A single fastener has to be the lower steering pivot of a hand cart and also clamp two fixed parts together. From below upward it passes a steering strip, 5 mm thick with a 12.5 mm hole, which must turn freely; then an axle bar, 6 mm thick, and the foot of a stay, 4 mm thick, both with 8.5 mm holes. The last two must be clamped hard. The strip presses sideways with up to 2.8 kN when the handle is forced against its stop. Everything there is painted and gets wet. It goes in from below and is secured from above with a standard washer and lock nut. 40,000 a year.

Clamping and turning must be kept apart, so this is a shoulder bolt. The shoulder is 12 mm in diameter and 6 mm long: 5 for the strip and 1 of play, part of which the paint takes up. It seats on the axle bar around the 8.5 mm hole, and the M8 thread above pulls bar and stay together without pinching the strip.

At 10 Nm the nut pulls with about 6 kN. On the 56 mm² of rim under the shoulder that is some 110 MPa, which the bar bears. The same pull keeps the shoulder upright: 2.8 kN acting 3 mm below the bar tips it with 8 Nm, against about 14 Nm needed to start lifting its edge.

The thread is 23 mm long, for 10 mm of steel, washer and nut. A 20 mm flange under the 13 mm hexagon holds the strip up. It is cold headed from C10C, with rolled thread, and zinc plated.

The model, in CadQuery:

```python
"""Long pivot, drawn upside down: on the cart its head is below and its thread points up.
z = 0 is the face of the flange that holds the strip up; shoulder and thread run to -z."""

import math

import cadquery as cq

STRIP_T = 3
YOKE_T = 5
BOLT_D = 8
PIVOT_D = 10
STOUT_D = 12
PIVOT_FLANGE, PIVOT_FLATS, PIVOT_HEAD_H = 2, 13, 6
FLOAT = 1  # end play of what turns, with room for the powder coat
LONG_SHOULDER, SHORT_SHOULDER, HINGE_SHOULDER = YOKE_T + FLOAT, YOKE_T + STRIP_T + FLOAT, 12
WALL = 3
SHOULDER_BOLTS = {
    "Long pivot": (STOUT_D, LONG_SHOULDER, 23, 20),
    "Hinge pivot": (PIVOT_D, HINGE_SHOULDER, 13, 16),
    "Short pivot": (PIVOT_D, SHORT_SHOULDER, 13, 16),
    # These pass through the tub's wall and seat on the steel behind it, so the plastic takes none of the nut's pull
    "Long screw": (STOUT_D, WALL, 28, 24),
    "Brace screw": (STOUT_D, WALL, 18, 24),
    "Screw": (STOUT_D, WALL, 14, 20),
}
name = "Long pivot"

diameter, shoulder, thread, head = SHOULDER_BOLTS[name]
bolt = (
    cq.Workplane("XY")
    .polygon(6, PIVOT_FLATS / math.cos(math.pi / 6))
    .extrude(PIVOT_HEAD_H)
    .union(cq.Workplane("XY").circle(head / 2).extrude(PIVOT_FLANGE))
    .union(cq.Workplane("XY").circle(diameter / 2).extrude(-shoulder))
    .union(cq.Workplane("XY").circle(BOLT_D / 2).extrude(-(shoulder + thread)))
    .faces("<Z")
    .edges()
    .chamfer(0.8)
)

result = bolt
```
